We need the hollow elbow of a robot arm, which turns the line of the arm by 90° between the elbow joint and the forearm. The joint's end face is zero, with its axis as z. A spigot of 99.9 mm with an O-ring enters there by 12 mm, held by eight radial M4 countersunk screws 6 mm from the face. The forearm's axis lies 75 mm below that face and points along x. Its end face is 80 mm from the joint's axis and takes a 72.9 mm spigot in the same way, with six screws.

A silicone band 12 mm wide covers each ring of screws, with outsides of 116 and 88 mm: the first is flush with the joint's housing, the second stands 1 mm proud of the forearm's 86 mm collar. The joint gives up to 217 N m. A 4 mm cable runs through, and rain must stay out. Sixty a year.

A bent, tapering tube with two precise ends suits a sand casting with one core. Sixty a year pay for a pattern, and milling it from a block would turn most of the metal into chips. A356 casts well and is machined only at the ends.

The outside blends from 114 mm to 86 mm round the corner. The wall is 5 to 5.5 mm in the bend and grows to 9 and 8.5 mm at the ends, which leaves 2 mm to machine in each bore. The bores are 100 and 73 mm, 13 mm deep, with a lead-in for the O-ring.

Band seats of 111 and 83 mm are milled outside. At the small end this leaves a 5 mm wall: 217 N m / 22,500 mm³ is about 10 MPa before the screw holes. One screw in each ring stands 8° off its pitch, so the arm cannot be put together twisted.

The part in build123d (millimetres):

```python
"""Elbow bend."""

from build123d import *

class Sizes:
    """A group of named sizes."""

    def __init__(self, **sizes):
        self.__dict__.update(sizes)


CLEAR = {2.5: 2.9, 3: 3.4, 4: 4.5, 5: 5.5, 6: 6.6, 8: 9, 10: 11}
SUNK_HEAD, SUNK_BY = 2.24, 0.3  # ISO 10642: head over thread; depth of the head under a round face
BOND = 0.06
LEAD_IN = 0.5
ELBOW_OFFSET = 75
ELBOW_NECK = 80
COLLAR = 6
BAND_T = 2.5
CAST_STOCK = 2
SHIELD_PLAY = 0.03
O_RING = Sizes(cord=1.5, groove=2.2, less=2.5, spigot_z=-2.1)  # less: of the groove's diameter, for 15 to 17% of squeeze
LIP_SEAL = Sizes(section=5, width=4, flinger=1.5, squeeze=0.2)  # the running seal of a joint, behind a flinger on its flange
ODD_SCREW = 8  # one radial screw stands so many degrees off its pitch, so that a seam closes one way only
DRIVE_FLAT = 0.7
BEARING_6803 = (17, 26, 5, 19.9, 6803)
CIRCLIP_16 = (15.2, 1)
ENCODER = Sizes(d=29, t=1.6, gap=1.3, hub=(17, 5.5), screw_angle=97)  # gap: from a ring to the board, for a read head 0.9 high
BOARD = Sizes(d=62, bore=12, t=1.6, screws=40, spacer=7, plugs=48, plug_h=14, read_heads=22.5, turn=30)


def joint_sizes(**given):
    j = Sizes(**given)
    j.neck_d, j.seat_d, j.room_d = j.d - 2, j.d - 2 * BAND_T, j.d - 2 * j.wall
    j.cup_d, j.boss_r = j.spigot - 2 * j.spigot_wall, j.room_d / 2 - 2.5
    j.flange_z = COLLAR + 1 + j.screw  # the gear's flange, behind its screw heads
    j.seat_z = j.flange_z + j.flange_t
    j.ring_z = j.seat_z + 2 * j.screw + 4
    j.gear_z = COLLAR + j.gear_length  # the gear's back
    j.stator_z = j.gear_z + j.bearing[2] + 1
    j.case_z = j.stator_z + j.stator_length + 3
    j.shield_z = j.case_z + j.bearing[2]
    j.brake_z = j.shield_z + j.brake_length
    j.board_z = j.brake_z + BOARD.spacer
    j.rotor_seat = j.bearing[0] + 2
    j.case_bore, j.shield_pilot = j.stator_d + BOND, j.stator_d + BOND - SHIELD_PLAY
    j.lead_r = (j.stator_d - j.lead[0]) / 2 - 1.5  # where the lead leaves the stator's end face
    j.seal_seat, j.spigot_seal_d = j.seal_d + 2 * LIP_SEAL.section, j.spigot - O_RING.less
    j.hub_z = j.board_z + BOARD.t + ENCODER.gap  # the face of the output's encoder ring
    j.flat = (j.bearing[0] - 1) / 2 - DRIVE_FLAT  # from the axis
    j.hubs = (j.gear_z - 13, j.gear_z - 3), (j.shield_z + 2, j.brake_z + 0.5)  # the seats of wave generator and brake disc
    return j


MEDIUM = joint_sizes(name="Elbow", size=25, d=116, wall=4.5, length=144, rim=100, crown=10, neck_z=62, neck=84, band=12, spigot=100, spigot_wall=7, radial=(4, 12, 8),
                     gear_d=107, body_d=85, gear_length=40, flange_t=10, output_d=74, hub=17, spline_d=62, pilot=68, screw=5, screw_length=20, gear_bolts=(96, 8), output_bolts=60,
                     case_d=85, stator_d=70, gap_d=46, stator_length=31, tie=(4, 55, 77.5), bearing=BEARING_6803, brake_d=62, brake_length=13,
                     seal_d=100, circlip=CIRCLIP_16, lead=(3.2, 6), rated=120, peak=217, tilt=220, motor=1.35, brake=1.5, grams=(900, 480, 100, 300, 135, 200, 25))
SMALL = joint_sizes(name="Wrist", size=17, d=88, wall=4, length=135, rim=93, crown=7, neck_z=59, neck=58, band=12, spigot=73, spigot_wall=7, radial=(4, 12, 6),
                    gear_d=79, body_d=62, gear_length=34, flange_t=8, output_d=54, hub=14, spline_d=43, pilot=48, screw=4, screw_length=16, gear_bolts=(71, 6), output_bolts=44,
                    case_d=62, stator_d=50, gap_d=32, stator_length=25, tie=(3, 50, 56), bearing=BEARING_6803, brake_d=48, brake_length=13,
                    seal_d=72, circlip=CIRCLIP_16, lead=(2.4, 5), rated=45, peak=70, tilt=80, motor=0.5, brake=0.6, grams=(400, 220, 45, 115, 45, 110, 12))
ELBOW_ROWS = [(57, 0, -57, 0), (57, -13, -57, -13), (57.5, -21, -54, -47), (60, -27, -24, -96), (63, -30.5, 24, -116), (68, -32, 62, -118), (80, -32, 80, -118)]
ELBOW_WALLS = (9, 9, 5.5, 5, 5.5, 8.5, 8.5)
DOWN = (Align.CENTER, Align.CENTER, Align.MAX)


def round_the(d, count, z):
    """Places round a barrel, looking outward."""
    return [Rot(0, 0, (k + 0.5) * 360 / count) * Pos(d / 2, 0, z) * Rot(0, 90, 0) for k in range(count)]


def drill(places, d, depth, above=0):
    with Locations([p * Pos(0, 0, above) for p in places]):
        Cylinder(d / 2, depth + above, align=DOWN, mode=Mode.SUBTRACT)


def countersink(places, d, depth, above=0.2):
    """Holes for ISO 10642 screws."""
    top = SUNK_HEAD * d / 2 + SUNK_BY + above
    drill(places, CLEAR[d], depth)
    with Locations([p * Pos(0, 0, above) for p in places]):
        Cone(d / 2, top, top - d / 2, align=DOWN, mode=Mode.SUBTRACT)


def outline(points, plane=Plane.XY):
    """A face from its corners; a third number rounds that corner."""
    with BuildSketch() as sketch:
        Polygon(*[p[:2] for p in points], align=None)
        for x, y, r in (p for p in points if len(p) > 2):
            fillet(sketch.vertices().sort_by_distance((x, y, 0))[0], r)
    face = sketch.sketch.face()
    return plane * (face if face.normal_at().Z > 0 else -face)


def turned(points):
    """Revolves (diameter, z) corners about z; a third number chamfers that corner."""
    corners, path = [Vector(p[0] / 2, p[1]) for p in points], []
    for k, (p, here) in enumerate(zip(points, corners)):
        beside = (corners[k - 1], corners[(k + 1) % len(points)])
        path += [here + (other - here).normalized() * p[2] for other in beside] if len(p) > 2 else [here]
    revolve(outline([(p.X, p.Y) for p in path], Plane.XZ), Axis.Z)


def radial_places(j, d, frame=Pos()):
    return [frame * Rot(0, 0, ODD_SCREW * (k == 0)) * p for k, p in enumerate(round_the(d, j.radial[2], -j.band / 2))]


def neck_cut(j):
    """What is machined off a neck: the spigot's bore and the band's seat."""
    with BuildPart() as part:
        turned([(0, -j.band - 1), (j.spigot, -j.band - 1), (j.spigot, -LEAD_IN), (j.spigot + 2 * LEAD_IN, 0), (j.seat_d, 0), (j.seat_d, -j.band), (j.d + 2, -j.band), (j.d + 2, 5), (0, 5)])
    return part.part


ELBOW_END = Location(Plane(origin=(ELBOW_NECK, 0, -ELBOW_OFFSET), x_dir=(0, 0, -1), z_dir=(1, 0, 0)))


def elbow_body(walls, past):
    """The bend, less a wall at each of its sections, run on past both ends."""
    sections = []
    for k, ((xi, zi, xo, zo), wall) in enumerate(zip(ELBOW_ROWS, walls)):
        inner, outer = Vector(xi, 0, zi), Vector(xo, 0, zo)
        across = (inner - outer).normalized()
        plane = Plane(origin=(inner + outer) / 2, x_dir=across, z_dir=across.cross(Vector(0, 1, 0)))
        sections.append(Wire.make_circle((inner - outer).length / 2 - wall, plane.offset(past * ((k == 0) - (k == len(ELBOW_ROWS) - 1)))))
    return Solid.make_loft(sections)


skin, room, big, small = elbow_body([0] * len(ELBOW_ROWS), CAST_STOCK), elbow_body(ELBOW_WALLS, CAST_STOCK + 1), neck_cut(MEDIUM), neck_cut(SMALL)
with BuildPart() as part:
    add(skin)
    add([room, big, ELBOW_END * small], mode=Mode.SUBTRACT)
    countersink(radial_places(MEDIUM, MEDIUM.seat_d), MEDIUM.radial[0], 8)
    countersink(radial_places(SMALL, SMALL.seat_d, ELBOW_END), SMALL.radial[0], 8)

result = part.part
```
